At the tail of a racing quadcopter, the video transmitter's aerial needs a mount for its bulkhead socket, which has a 1/4-36 thread. The part stands nearly upright between two side plates, 2 mm thick and 29 mm apart, and is held by one slot in each, 5.1 x 1.6 mm. Its top edge, 11 mm above the middle of the slots, also stops two receiver aerial tubes when they are pushed down by hand, so that they cannot reach the propellers. Quantity: 2,000 a year.

A bulkhead socket wants a thin, flat wall, and the slots take 1.5 mm sheet, so this is routed carbon fibre laminate, 3K twill in epoxy. A 1/4-36 thread is 6.35 mm across; the hole is 6.5 mm.

The hole sits 5.7 mm above the middle of the tabs. That leaves 2 mm of plate between it and the top edge, which runs almost the full width and so stops the aerial tubes wherever they land.

The tabs are 5 mm long and end flush with the outer faces. Above them the plate is 29.08 mm wide, 0.08 more than the space between the sides, and is pinched when these are screwed together. Relief circles where tab and shoulder meet let the shoulders seat, and a 0.3 mm chamfer on one face eases the tabs into their slots. The lower edge is arched, 20 mm wide and 4.2 high before rounding.

The model, in CadQuery:

```python
"""Tail plate, drawn flat: the origin is midway between the tabs, and -x is up."""

import cadquery as cq

MEDIUM = 2
THIN = 1.5
TAB_LEAD_IN = 0.3
TAB_RELIEF_R = 0.8
BAY = 29  # space between the side plates
PINCH = 0.08
CROSS_W = BAY + PINCH
TAIL_TAB = 5
TAIL_BELOW, TAIL_ARCH_W, TAIL_ARCH_H = TAIL_TAB / 2, 20, 4.2
TAIL_ABOVE = 11  # its top edge is the aerials' stop
SMA_HOLE, SMA_AT = 6.5, 5.7  # for the video aerial's SMA bulkhead socket, 1/4-36


def round_corner(plate, x, y, radius):
    """Round the plate's upright edge at (x, y)."""
    return plate.edges(cq.selectors.NearestToPointSelector((x, y, 0))).fillet(radius)


y, tip = CROSS_W / 2, BAY / 2 + MEDIUM

# One side, with the relief at the root of its tab
tail = (
    cq.Workplane("XY")
    .moveTo(-TAIL_ABOVE, 0)
    .lineTo(-TAIL_ABOVE, y)
    .lineTo(-TAIL_TAB / 2 - 2 * TAB_RELIEF_R, y)
    .threePointArc((-TAIL_TAB / 2 - TAB_RELIEF_R, y - TAB_RELIEF_R), (-TAIL_TAB / 2, y))
    .lineTo(-TAIL_TAB / 2, tip)
    .lineTo(TAIL_BELOW, tip)
    .lineTo(TAIL_BELOW, TAIL_ARCH_W / 2)
    .lineTo(TAIL_BELOW - TAIL_ARCH_H, 0)
    .close()
    .extrude(THIN / 2, both=True)
)
tail = round_corner(tail, -TAIL_ABOVE, y, 2)
tail = round_corner(tail, -TAIL_TAB / 2, tip, 0.5)
tail = round_corner(tail, TAIL_BELOW, tip, 0.5)
tail = round_corner(tail, TAIL_BELOW, TAIL_ARCH_W / 2, 8)

# Both sides, and the crown of the arch between them
tail = tail.mirror("XZ", union=True)
tail = round_corner(tail, TAIL_BELOW - TAIL_ARCH_H, 0, 12)

tail = tail.faces(">Z").edges().chamfer(TAB_LEAD_IN)
tail = tail.faces(">Z").workplane(origin=(-SMA_AT, 0, 0)).hole(SMA_HOLE)

result = tail
```
